Cover for the stepper motor that pans the heads of a ball launcher. It keeps fingers and balls away from motor and leads, lets the heat out, and carries a label on each side.

Datum: the pan axis, x to the rear, z = 0 on the lid it stands on.
- Lid: 84 mm wide up to x = 121, then 60 mm wide up to 162. Two 3.3 mm holes at (137, ±19) lead to bosses for 2.9 mm tapping screws.
- Motor: 42.3 mm square and 40 high, centred at x = 75.7, with a plug on its rear side. Its lead rises through the lid at x = 108.
- In front a box swings ±17 degrees about the datum axis. Its flat rear face stands at x = 31, is 200 mm wide and begins 1 mm above the lid.

The motor holds all the time and gives off about 7 W. Labels: up to 85 x 28 mm. Yearly volume 1,500.

Seven watts would build up under a closed hood, so the shape follows the air. A lower body 47 mm high houses motor and plug. A narrower step rises to 76 mm, and ten slots of 2.4 x 20 mm in each of its sides let the warm air out above the motor. At the rear the body is wider than the lid, which leaves gaps of about 4 mm where air can enter.

ABS is moulded with 2.2 mm walls and 1.5 to 2 degrees of draft. Slots and label fields face sideways, so a slide on each side of the mould forms them. The fields, 89 x 30 mm, are flat and upright although the wall leans, so the wall behind them is thinner: 2 mm at their top edge and 1.2 mm at their bottom edge.

The foot begins at x = 45. At 17 degrees the box's face would reach x = 44 beside a square corner; the rounded corner leaves 2.7 mm.

Two sunk wells bring the screw heads down to a 2.5 mm floor, so that 16 mm screws reach the bosses under the lid. The cover is painted.

CAD program (CadQuery, mm):

```python
"""Motor cover."""

import math
import cadquery as cq

WALL = 2.5
RIB_DRAFT = 0.5
ROOT_R = 1.2
CLEAR = 3.3
COUNTERBORE = 6.5
COVER_X0, COVER_X1, COVER_W, COVER_H = 47, 148, 72, (47, 76)
COVER_SCREWS, COVER_VENTS, COVER_LABEL = [(137, -19), (137, 19)], [58 + 5 * k for k in range(10)], (COVER_X0 + 6, COVER_X1 - 6, 9, 39)


def inset(corners, by):
    """The rounded box drawn in all round; the radius follows."""
    x0, x1, y0, y1, radius = corners
    return x0 + by, x1 - by, y0 + by, y1 - by, radius - by


def prism(corners, z0, z1, draft=0, edge=0):
    """The rounded box at z0, drawn up to z1; draft narrows it that way, and edge rounds its far end."""
    x0, x1, y0, y1, radius = corners
    sketch = cq.Sketch().rect(x1 - x0, y1 - y0).vertices().fillet(radius)
    solid = (
        cq.Workplane("XY", origin=((x0 + x1) / 2, (y0 + y1) / 2, z0))
        .placeSketch(sketch)
        .extrude(z1 - z0, taper=draft)
    )
    return solid.faces(">Z").edges().fillet(edge) if edge else solid


def discs(d, spots, z0, z1, draft=0):
    return cq.Workplane("XY", origin=(0, 0, z0)).pushPoints(spots).circle(d / 2).extrude(z1 - z0, taper=draft)


def lean(depth, draft):
    return depth * math.tan(math.radians(draft))


def wells(part, spots, face, floor, bore=COUNTERBORE, hole=CLEAR, wall=2):
    """Sunk screw seats that reach from the outer face down to a floor."""
    flare = 2 * lean(face - floor, RIB_DRAFT)
    return (
        part.union(discs(bore + 2 * wall + flare, spots, face - 1, floor, RIB_DRAFT))
        .cut(discs(bore + flare, spots, face + 1, floor + WALL, RIB_DRAFT))
        .cut(discs(hole, spots, face, floor))
    )


COVER_TOP = (COVER_X0 + 3, 118, -27, 27, 6)


def cover_loft():
    """The room under the motor cover's upper step."""
    return prism(inset(COVER_TOP, 2.1), COVER_H[0] - 3, COVER_H[1] - 2.2, 2, 1.8)


lower = (COVER_X0, COVER_X1, -COVER_W / 2, COVER_W / 2, 5)
cover = (
    prism(inset(lower, -2), 0, 3)
    .union(prism(lower, 0, COVER_H[0], 1.5, 2.5))
    .union(prism(COVER_TOP, COVER_H[0] - 1, COVER_H[1], 2, 4))
)

# the inside corners: round the foot of the lower step and of the upper one
foot = cq.selectors.BoxSelector(
    (COVER_X0 - 1, -COVER_W / 2 - 1, 2.5), (COVER_X1 + 1, COVER_W / 2 + 1, 3.5), boundingbox=True
)
step = cq.selectors.BoxSelector(
    (COVER_TOP[0] - 1, COVER_TOP[2] - 0.5, COVER_H[0] - 0.5),
    (COVER_TOP[1] + 1, COVER_TOP[3] + 0.5, COVER_H[0] + 0.5),
    boundingbox=True,
)
cover = cover.edges(foot + step).fillet(ROOT_R)

cover = cover.cut(prism(inset(lower, 2.2), 0, COVER_H[0] - 2.2, 1.5, ROOT_R)).cut(cover_loft())
cover = wells(cover, COVER_SCREWS, COVER_H[0], 0)

vents = (
    cq.Workplane("XZ", origin=(0, COVER_W, 0))
    .pushPoints([(x, COVER_H[0] + 13) for x in COVER_VENTS])
    .rect(2.4, 20)
    .extrude(2 * COVER_W)
    .edges("|Y")
    .fillet(1)
)
cover = cover.cut(vents)

x0, x1, z0, z1 = COVER_LABEL
label = (
    cq.Workplane("XZ", origin=((x0 + x1) / 2, -(COVER_W / 2 - 1.2), (z0 + z1) / 2))
    .rect(x1 - x0, z1 - z0)
    .extrude(COVER_W / 2)
    .edges("|Y")
    .fillet(1)
)
cover = cover.cut(label).cut(label.mirror("XZ"))

result = cover
```
